This panel closes one end of an outdoor tether reel and covers its drive belt. Two housing halves close round its edge, gripping it in a groove 2.2 mm wide. The groove's bottom follows the housing's inside: 159 mm wide at the foot, 137 mm at the top and about 270 mm high, starting 6.5 mm above the floor on which the reel stands, with large corner radii. In front of the groove the opening is 1.7 mm smaller all round. A crank hub of 67 mm turns in the panel, 231 mm above the floor on the centre line. Behind it, 35 mm from the groove's inner side, stands a stiff frame; the belt and its pulleys run between them. Seen from outside, the drum's pulley is 60.5 mm across its flanges and sits on the centre line, 102 mm above the floor. Two of 32 mm sit on the hub's axis and 45 mm to the right of the centre line, 208.5 mm up. The drum's axle ends 6.5 mm behind the groove's inner side, and so does the screw that winds the tether evenly, 44 mm to the left of the centre line and 206.9 mm up. The panel mustn't bow into the belt when someone leans on it. It stays in the sun and rain. 2,000 a year.

ASA stands sunlight without paint, and at 2,000 a year a mould pays for a shape that would otherwise need many operations. The panel is a shallow dish. A 2 mm flange sits in the groove with 0.6 mm play round its edge, so the housing halves hold it without a single screw. The raised face is 2.2 mm thick and fills the opening to 0.2 mm.

The hub's hole is 68.5 mm, which leaves 0.75 mm all round.

A flat plate of this size would bend under a hand. Ten legs therefore reach from its back almost to the frame, about 39 mm long and clear of the belt. Four of them stand near the corners. With those alone the middle would still span 148 mm. For a lean of 200 N there, with ASA at 2,200 MPa, the formula for small bows gives 0.177 × 200 × 148² / (2,200 × 2.2³) = 33 mm. Stretching takes off much of that, but a third of it reaches the end of the drum's axle, 10.6 mm behind the face. So four more legs stand round the drum's pulley: one 45 mm to each side of the centre line, 110 mm above the floor, one 12 mm to the right at 147 mm, and one 8 mm to the right at 58 mm. They cut the span there to about 90 mm and the bow, by the same formula with 0.127 for a square, to 9 mm. The legs first move 0.3 mm to reach the frame, so the face stops 1.3 mm short of the axle. Beside the hub's hole the face has a free edge, which the formula doesn't cover, and the winding screw ends just as close behind it. Two more legs hold the face there, 186 mm above the floor: one 44 mm to the left of the centre line and one 35 mm to the right. Even so, a printed ASA sample with all ten legs must be leaned on beside the hole before the mould is made, and over the axle too, since legs hold the face at points and the formula takes whole edges. All ten end 0.3 mm short of the frame. If they were drawn to touch it, a leg that comes out long would keep the flange from its groove, where it has only 0.2 mm of play. Each is a cross of two ribs, 8 mm wide and 1.3 mm thick at the root. A solid post would sink in on the visible face. So would ribs of 1.8 mm, if more faintly: they would be 82 % as thick as the face, and about 60 % is the most that leaves no mark. The ribs taper by only 0.3° a side, which leaves 0.9 mm at the tip. Legs and rim taper opposite ways, so a two-part mould makes it. The gate is on the hidden flange.

CAD program (FreeCAD, mm):

```python
"""Crank panel, seen from outside: X to the right of the centre line, Y up from the floor, Z outward from the reel's middle.

The groove's inner side is at Z 142.5, and the frame's face at Z 107.5.
"""

import math
import FreeCAD as App
import Part
from FreeCAD import Vector

DRAFT = 1
SLOPE = math.tan(math.radians(DRAFT))
WALL, ROOT_R = 2.5, 1  # the wall of housing and frame, and the round in inside corners
REEL_HALF, REEL_FOOT, REEL_TOP, REEL_WIDE, REEL_NARROW = 148, 4, 279, 82, 71
CRANK = (0, 231)
FRAME_Z = 105
PANEL_BACK = 142.6
PANEL_LEGS = [(-58, 40), (58, 40), (-35, 258), (45, 258),  # near the corners
              (-45, 110), (45, 110), (12, 147), (8, 58),  # round the drum's pulley
              (-44, 186), (35, 186)]  # below the hub's hole
LEG_GAP = 0.3  # from the legs to the frame, so that a long leg can't lift the flange out of its groove
HUB_R = 33.5


def peg(d, start, end):
    """A round pin or hole of diameter d from start to end."""
    way = Vector(*end) - Vector(*start)
    return Part.makeCylinder(d / 2, way.Length, Vector(*start), way)


def outline(points, z=0.0, less=0.0):
    """A closed convex wire through (x, y) or (x, y, corner radius), with every side moved inward by less."""
    corners = []
    for i, p in enumerate(points):
        before, after = points[i - 1], points[(i + 1) % len(points)]
        corner = Vector(p[0], p[1], z)
        u = (Vector(before[0], before[1], z) - corner).normalize()
        v = (Vector(after[0], after[1], z) - corner).normalize()
        half = u.getAngle(v) / 2
        inward = (u + v).normalize()
        corner = corner + inward * (less / math.sin(half))
        if len(p) > 2:
            r = p[2] - less
            reach = r / math.tan(half)
            corners.append((corner + u * reach, corner + inward * (r / math.sin(half) - r), corner + v * reach))
        else:
            corners.append((corner,))
    edges = []
    for i, corner in enumerate(corners):
        if len(corner) > 1:
            edges.append(Part.Arc(*corner).toShape())
        edges.append(Part.LineSegment(corner[-1], corners[(i + 1) % len(corners)][0]).toShape())
    return Part.Wire(edges)


def tapered(x0, x1, y0, y1, z0, z1, draft=DRAFT):
    """A rib, pad or pocket that has these sizes at z0 and narrows toward z1."""
    points = [(x0, y0), (x1, y0), (x1, y1), (x0, y1)]
    less = abs(z1 - z0) * math.tan(math.radians(draft))
    return Part.makeLoft([outline(points, z0), outline(points, z1, less)], True)


def reel_outline(inset=0.0, z=0.0, less=0.0):
    """The housing's end view; the roof falls and the floor rises from the seam by the draft."""
    floor, wide = REEL_FOOT + inset, REEL_WIDE - inset
    half = [(wide, floor + wide * SLOPE, 22 - inset), (REEL_NARROW - inset, REEL_TOP - inset - (REEL_NARROW - inset) * SLOPE, 25 - inset)]
    return outline([(0, floor), *half, (0, REEL_TOP - inset), *[(-x, y, r) for x, y, r in half[::-1]]], z, less)


def reel_slab(inset, z0, z1, draft=0.0):
    if not draft:
        return Part.Face(reel_outline(inset, z0)).extrude(Vector(0, 0, z1 - z0))
    return Part.makeLoft([reel_outline(inset, z0), reel_outline(inset + abs(z1 - z0) * math.tan(math.radians(draft)), z1)], True)


def reel_tray(inset, z0, z1, draft, r=ROOT_R):
    """The room in a panel or frame, from its mouth to the round at its floor."""
    less = abs(z1 - z0) * math.tan(math.radians(draft))
    room = Part.makeLoft([reel_outline(inset, z0), reel_outline(inset, z1, less)], True, True)
    return room.makeFillet(r, [e for e in room.Edges if abs(e.CenterOfMass.z - z1) < 0.01])


PANEL_FACE, PANEL_T = REEL_HALF + 0.8, 2.2


def panel(end, openings):
    cover = reel_slab(WALL + 0.6, PANEL_BACK, PANEL_BACK + 2)
    cover = cover.fuse(reel_slab(WALL + 1.9, PANEL_BACK + 2, PANEL_FACE, 4)).removeSplitter()
    cover = cover.cut(reel_tray(WALL + 4, PANEL_BACK, PANEL_FACE - PANEL_T, 4))
    for (x, y), d in openings:
        cover = cover.cut(peg(d, (end * x, y, PANEL_BACK), (end * x, y, PANEL_FACE)))
    return cover


cover = panel(1, [(CRANK, 2 * HUB_R + 1.5)])
legs = []
for x, y in PANEL_LEGS:  # cross-shaped legs that meet the frame when someone leans on the panel; their ribs are thin enough to leave no sink marks
    legs += [tapered(x - a, x + a, y - b, y + b, PANEL_FACE - 2, FRAME_Z + WALL + LEG_GAP, draft=0.3) for a, b in ((4, 0.65), (0.65, 4))]

result = cover.multiFuse(legs).removeSplitter()
Part.show(result)
```
